A wall-sanding robot's cabinet needs a small support that does three jobs, at 1,050 a year. In five places it sits in the corner between a wall and a 1.5 mm top sheet, which is screwed down with M5 at 80 mm either side of the support's middle and 15 mm from the wall's inner face. In one of those places a front cover is also screwed to it with M5, 40 and 100 mm to the right of the middle, seen from the front, and 15 mm below the top sheet. The other two stand on the floor as a track for a dust bin. All seven are welded in place. The bin slides 30 mm above the floor and puts about 140 N on each. The tightest corner is 238 mm long.

All three jobs need two faces at right angles, so I use one piece of S235 angle, 30 × 30 × 5 mm, for all seven places. The 30 mm leg sets the bin's height directly, and on the floor it stands on its edge along its whole length, so 140 N hardly loads it.

The 5 mm leg gives an M5 screw about six turns of thread, so there are no nuts to hold inside a closed cabinet. One leg has threads at ±80 mm, the other at -40 and -100 mm, all 15 mm from the heel. Only one place uses the second pair, but drilling it everywhere keeps a single part and a single jig. The angle is sawn to 230 mm, which leaves 8 mm in the tightest corner. It needs no bending.

The part in FreeCAD (millimetres):

```python
"""Short rail, drawn upside down: the top sheet or the bin lies on the face z = 0, the wall is at y = 0, and x = 0 is the middle."""

import FreeCAD as App
import Part
from FreeCAD import Vector

TUBE = 30
ANGLE_T = 5
SHORT_RAIL = 230
RAIL_SCREW = 80  # from the middle of a short rail
X, Y, Z = Vector(1, 0, 0), Vector(0, 1, 0), Vector(0, 0, 1)


def angle_section(span):
    corners = [(0, 0), (TUBE, 0), (TUBE, ANGLE_T), (ANGLE_T, ANGLE_T), (ANGLE_T, TUBE), (0, TUBE)]
    points = [Vector(span[0], y, z) for y, z in corners]
    outline = Part.makePolygon(points + points[:1])
    return Part.Face(outline).extrude(X * (span[1] - span[0]))


ROOF_RAIL_Y = -240  # the angle's heel
AERIAL_SCREWS = [-340, -280]

rail = angle_section((-SHORT_RAIL / 2, SHORT_RAIL / 2))
holes = [Part.makeCylinder(5 / 2, ANGLE_T, Vector(x, TUBE / 2, 0), Z) for x in (-RAIL_SCREW, RAIL_SCREW)]
holes += [Part.makeCylinder(5 / 2, ANGLE_T, Vector(y - ROOF_RAIL_Y, 0, TUBE / 2), Y) for y in AERIAL_SCREWS]

result = rail.cut(holes)
Part.show(result)
```
